- Keeps grease in and dust and splashed water out on one side of a ball bearing. It stands still while the inner ring turns inside it.
- Datum: the plane of the ball centres.
- Rubbing surface: ground steel, 29 mm in diameter, free from 4 to 7.7 mm; up to 5,300 rpm.
- Support: a steel ring, 0.4 mm thick, from 6.0 to 6.4 mm, with a 36.4 mm hole. It is flat out to 39.2 mm; beyond that its rim turns up on the front side, and is rolled into the bearing's outer ring after moulding. Its face must stay bare outside 38.4 mm.
- The ball cage reaches out to 4.72 mm.
- A spinning shield begins at 7.7 mm near the shaft and 7.9 mm further out.
- Fresh grease is pumped in during service, and the old grease must be able to leave past this part.
- -20 to 100 °C; 200,000 a year.

Nitrile rubber stands mineral grease and this temperature range, though 100 °C is about the most it stands for long. It is compression moulded straight onto the steel ring, so there is no joint to leak.

The rubber wraps the ring's inner edge by 0.5 mm and covers both faces near it. On the front face it ends at 38.4 mm, so that the mould can shut on bare steel. From the wrapped edge a web 0.8 mm thick runs inward for 2.4 mm and turns into the lip. The web is what bends, so an off-centre shaft changes the lip's pressure less than a short, stubby lip would.

The free lip is 28.5 mm across, which gives 0.25 mm of interference all round. It leans outward: pressure from inside lifts it and lets old grease go, while pressure from outside pushes it down. At 5,300 rpm it rubs at 8.0 m/s, so its heating is to be tested, with the bearing at 100 °C too.

The web clears the cage by about 0.5 mm, and the front face clears the shield by 0.7 mm.

CAD program (FreeCAD, mm):

```python
"""Seal."""

import math

import FreeCAD as App
import Part
from FreeCAD import Vector

LAND = 29
SEAL_Z = 6
CARRIER_T, CARRIER_IN = 0.4, 36.4  # a cup whose rim is rolled into the outer ring's groove
SEAL_OUT, SEAL_WRAP = 38.4, 0.5  # the rubber covers the carrier and wraps its inner edge
SEAL_T = 0.8
LIP_SQUEEZE, LIP_KNEE, LIP_Z = 0.25, 15.3, 6.5
LIP_R = LAND / 2 - LIP_SQUEEZE

back, front, root = SEAL_Z - SEAL_T, SEAL_Z + CARRIER_T + SEAL_T, CARRIER_IN / 2
lean = math.atan2(LIP_Z - back, LIP_KNEE - LIP_R)

points = [
    # the lip bends along its length and leans outward, so that old grease can lift it
    (root, back),
    (LIP_KNEE, back),
    (LIP_R, LIP_Z),
    (LIP_R + SEAL_T * math.sin(lean), LIP_Z + SEAL_T * math.cos(lean)),
    (LIP_KNEE + SEAL_T * math.tan(lean / 2), SEAL_Z),
    # the rubber around the carrier
    (root - SEAL_WRAP, SEAL_Z),
    (root - SEAL_WRAP, front),
    (SEAL_OUT / 2, front),
    (SEAL_OUT / 2, SEAL_Z + CARRIER_T),
    (root, SEAL_Z + CARRIER_T),
    (root, SEAL_Z),
    (root + SEAL_T, SEAL_Z),
]
profile = Part.makePolygon([Vector(r, 0, z) for r, z in points + points[:1]])
seal = Part.Face(profile).revolve(Vector(0, 0, 0), Vector(0, 0, 1), 360)

result = seal
Part.show(result)
```
